The cabinet's right front post is so far only a front sheet and a side wall, at right angles. Design the piece that makes it stiff and gives the door openings a clean edge.

Datum: x from the cabinet's middle, y back from its front, z up from the floor.
- Front sheet: back at y 1.5, edge of the openings at x 185. Side wall: inner face x 223.5.
- Base sheet: top z 42. The roof's curve starts at z 1455.
- Latch strikers are welded on at y 21.5, about z 336 and 941. Allow a 150 N pull on a locked door.
- The fascia is screwed on sideways: M4 at y 10.5, z 1190 and 1420.
- The left post needs the same blank, folded the other way. It has switches from z 1300 up, reaching 34 mm behind the front.

Indoors; 100 a year of this hand.

An L-shaped liner turns the two open sheets into a closed box, 40 by 21.5 mm outside, which resists twisting far better than an open angle. I make it of 1.5 mm steel DC01, laser cut with one long fold, then welded in and coated with the shell.

One leg lies along the opening at x 185 and gives the doors and fascia their edge. The other forms the post's back, with its rear face at y 21.5 for the strikers, and reaches the side wall at x 223.5.

The first leg runs from z 42 to 1450, 5 mm short of the roof's curve. The back leg stops at 1285, because the switches of the opposite post need the space above; this way one blank serves both hands. The fascia's two screws get clinch nuts in the first leg, since 1.5 mm of sheet is too thin for a good M4 thread.

CAD program (CadQuery, mm):

```python
"""Right liner. Closes the post to a box."""

import cadquery as cq

SHELL = 1.5
HEAVY = 2
WIDTH = 450
BOTTOM = 40  # on levelling feet
TOP = 1505
TOP_RADIUS = 50
POST = 40
REVEAL = 21.5  # from the front face to the back of posts and cross rails
HALF = WIDTH / 2
INSIDE = HALF - SHELL
OPENING = HALF - POST
LINER_TOP = TOP - TOP_RADIUS - 5
LINER_FLANGE_TOP = 1285  # the left post, which shares this blank, needs the room above for its switches
FASCIA_SCREW_Y = 10.5
FASCIA_SCREWS_Z = (1190, 1420)
CLINCH = {4: (5.4, 7.9), 5: (6.4, 8.7)}

outer = 2 * SHELL  # outer radius of the bend
bend = REVEAL - outer

# web, full height
web = cq.Workplane("XY", origin=(OPENING, SHELL, BOTTOM + HEAVY)).box(
    SHELL, bend - SHELL, LINER_TOP - BOTTOM - HEAVY, centered=False
)

# folded section, up to the top of the flange
folded = (
    cq.Workplane("XY", origin=(0, 0, BOTTOM + HEAVY))
    .moveTo(OPENING, SHELL)
    .lineTo(OPENING, bend)
    .tangentArcPoint((outer, outer))
    .lineTo(INSIDE, REVEAL)
    .lineTo(INSIDE, REVEAL - SHELL)
    .lineTo(OPENING + outer, REVEAL - SHELL)
    .tangentArcPoint((-SHELL, -SHELL))
    .lineTo(OPENING + SHELL, SHELL)
    .close()
    .extrude(LINER_FLANGE_TOP - BOTTOM - HEAVY)
)

holes = (
    cq.Workplane("YZ", origin=(OPENING, 0, 0))
    .pushPoints([(FASCIA_SCREW_Y, z) for z in FASCIA_SCREWS_Z])
    .circle(CLINCH[4][0] / 2)
    .extrude(SHELL)
)

result = web.union(folded).cut(holes)
```
